This is the body of a litter basket that slides out astern between a catamaran's floats, open at both ends and on top; it holds 20 kg of wet litter, at least 80 litres, and must let water through but not bottle caps. Two plastic rails carry it, with inner faces 228 mm off the centreline and grooves 5 mm high and 18 mm deep, whose middle lies 280 mm above keel level. Measured from the basket's fore edge, 6 mm lock pins drop in from above at 974 mm when it is home and at 524 mm when it is drawn, 238 mm off the centreline. An M4 flap pivot sits 34 mm from the fore edge and an M6 wheel axle at 968 mm, 13 and 14 mm above the underside; foam floats 150 mm high are strapped outside the aft part, and 50 are needed a year. Welded in between the walls, and holding them apart, are a frame of 20 mm tube at the mouth, two handle tubes high up at 555 and 974 mm, and two grilles at 885 and 925 mm with an oil sorbent between them; the litter lies between frame and grilles.

One folded sheet can be floor, walls and runners. I take 1.2 mm 5052-H32, punch it on a turret, because it has over 500 like slots, and fold it four times into a U with outward flanges.

At 450 mm wide it has 3 mm of room at each rail; the 18 mm flanges reach 15 mm into the grooves. It is 990 mm long and 250 mm deep. Notches of 12 mm, open to the flange's edge, catch the 6 mm pins wherever the basket lies in its play. The leading corners are cut back by 10 mm to find the grooves.

The slots are 6 × 50 mm, too narrow for a bottle cap. In the floor they lie crosswise, so the webs between them span from wall to wall. Under 200 N, spread evenly, a web sees about 108 MPa in bending, and it will sag. The walls have slots only low down, so the surface film runs on aft, and two higher ones on each side for the floats' straps.

CAD program (CadQuery, mm):

```python
"""Basket tray, drawn from the middle of its fore edge and from its underside, which hangs 29 mm above keel level.

LOCK_Y and BASKET_Y are measured from the middle of the floats' length.
"""

import cadquery as cq

SIDES = (1, -1)  # the bow points to -y, and port is +x
CLEAR = {3: 3.4, 4: 4.5, 5: 5.5, 6: 6.6, 8: 9}  # clearance holes, ISO 273 medium
LOCK_Y = 614
NOTCH = 12  # open to the flange's edge, so that both pins drop wherever the basket lies in its play
DRAW = 450  # a second pair of notches stops the drawn basket here
BASKET_W, BASKET_Y = 450, -360
BASKET_L, BASKET_H, BASKET_FLANGE, TRAY_T, TRAY_R = 990, 250, 18, 1.2, 2
SLOT_W, SLOT_L, SLOT_PITCH, SLOT_STEP = 6, 50, 12, 60
FLOOR_SLOTS, SLOTS_Y = (7, 67), 440  # crosswise, so that the webs span from wall to wall
WALL_SLOTS, SLOTS_Z = (13, 4), 40  # under water, so that the surface film runs on to the sorbent
FLANGE_TAPER = 10
WHEEL_Y = 968
WHEEL_Z = 14
BUOY_H = 150
BUOY_Z = SLOTS_Z + ((WALL_SLOTS[1] - 1) * SLOT_PITCH + SLOT_W) / 2
BUOY_STRAP_YS, BUOY_STRAP_Z = [SLOTS_Y + i * SLOT_STEP for i in (1, 6)], BUOY_Z + BUOY_H + SLOT_W / 2
NOTCH_YS = [LOCK_Y - BASKET_Y - out for out in (0, DRAW)]
HALF_TRAY = [(BASKET_W / 2, 0), (BASKET_W / 2, BASKET_H - TRAY_T),
             (BASKET_W / 2 + BASKET_FLANGE, BASKET_H - TRAY_T), (BASKET_W / 2 + BASKET_FLANGE, BASKET_H),
             (BASKET_W / 2 - TRAY_T, BASKET_H), (BASKET_W / 2 - TRAY_T, TRAY_T)]
TRAY_FOLD = HALF_TRAY + [(-x, z) for x, z in reversed(HALF_TRAY)]
PIVOT_Y = 34
PIVOT_Z = 13
TRAY_HOLES = [(PIVOT_Y, PIVOT_Z, CLEAR[4]), (WHEEL_Y, WHEEL_Z, CLEAR[6])]

# the bent sheet: inside radii first, then outside radii
tray = (
    cq.Workplane("XZ")
    .polyline(TRAY_FOLD)
    .close()
    .extrude(-BASKET_L)
    .edges("|Y and (not (<Z or >Z or <X or >X))")
    .fillet(TRAY_R)
    .edges("|Y and (<Z or >Z) and (not (<X or >X))")
    .fillet(TRAY_R + TRAY_T)
)

notches = (
    cq.Workplane("XY", origin=(0, 0, BASKET_H))
    .pushPoints([(k * (BASKET_W / 2 + BASKET_FLANGE), y) for k in SIDES for y in NOTCH_YS])
    .rect(2 * NOTCH, NOTCH)
    .extrude(2 * TRAY_T, both=True)
)
tapers = (  # the flanges' leading corners
    cq.Workplane("XY", origin=(0, 0, BASKET_H))
    .pushPoints([(k * (BASKET_W / 2 + BASKET_FLANGE), 0) for k in SIDES])
    .polygon(4, 2 * FLANGE_TAPER)
    .extrude(2 * TRAY_T, both=True)
)
floor_slots = (
    cq.Workplane("XY", origin=(0, SLOTS_Y, 0))
    .rarray(SLOT_STEP, SLOT_PITCH, *FLOOR_SLOTS)
    .rect(SLOT_L, SLOT_W)
    .extrude(2 * TRAY_T, both=True)
)
wall_slots = (
    cq.Workplane("YZ", origin=(0, SLOTS_Y, SLOTS_Z))
    .rarray(SLOT_STEP, SLOT_PITCH, *WALL_SLOTS)
    .rect(SLOT_L, SLOT_W)
    .extrude(BASKET_W, both=True)
)
strap_slots = (
    cq.Workplane("YZ")
    .pushPoints([(y, BUOY_STRAP_Z) for y in BUOY_STRAP_YS])
    .rect(SLOT_L, SLOT_W)
    .extrude(BASKET_W, both=True)
)
tray = tray.cut(notches).cut(tapers).cut(floor_slots).cut(wall_slots).cut(strap_slots)

for y, z, size in TRAY_HOLES:
    tray = tray.cut(cq.Workplane("YZ").center(y, z).circle(size / 2).extrude(BASKET_W, both=True))

result = tray
```
